- Closes the outer end of an insulating brush holder and gives the brush's spring something to push against.
- Datum: the brush's centreline and the holder's outer face.
- Pocket in that face: 40 mm wide, 32 mm high.
- Spring: 30 mm outside, 2.5 mm wire, pushing outward with 60 N when the brush is new.
- A sleeved copper braid, 17 mm thick, comes out along the centreline through the spring. It is fixed to the brush at one end and has a large lug at the other.
- The brush is changed through a hatch, so the cap must come off without undoing the lug.
- The holder's face reaches 85 mm below the centreline.
- Conductive brush dust, indoors.
- Yearly need: 40.

The lug will not pass a hole that fits the braid, so the cap has a slot instead. It is 20 mm wide, runs in from the lower edge and ends in a half round about the centreline. The cap drops over the 17 mm braid from above.

The slot stays narrower than the spring's 25 mm inside diameter. The last coil bears on steel all round, except where the slot runs out below.

The outline is 60 x 60 mm, enough to cover the pocket and put four screws outside it. They are M5 in 5.5 mm holes on a 44 mm square, at the pocket's corners.

With only 60 N to hold, 5 mm of S235 is ample. The whole shape is one laser cut, with 5 mm corner radii, and needs no further machining.

The part in CadQuery (millimetres):

```python
"""Brush cap. Seats the spring; its slot drops over the brush's tail."""

import cadquery as cq

CLEAR = {4: 4.5, 5: 5.5, 6: 6.6, 8: 9, 10: 11, 12: 13.5, 16: 17.5, 20: 22}  # clearance holes
BRUSH_TAIL_D = 17
BRUSH_CAP, BRUSH_CAP_PITCH = (60, 60, 5), 44


def corners(width, height):
    return [(i * width / 2, j * height / 2) for i in (-1, 1) for j in (-1, 1)]


HOLDER_CAP_HOLES = corners(BRUSH_CAP_PITCH, BRUSH_CAP_PITCH)

cap = (
    cq.Workplane("XY")
    .box(*BRUSH_CAP, centered=(True, True, False))
    .edges("|Z")
    .fillet(5)
    .faces(">Z")
    .workplane()
    .pushPoints([(0, -BRUSH_CAP[1] / 2)])
    .slot2D(BRUSH_CAP[1] + BRUSH_TAIL_D + 3, BRUSH_TAIL_D + 3, 90)
    .cutThruAll()
    .pushPoints(HOLDER_CAP_HOLES)
    .hole(CLEAR[5])
)

result = cap
```
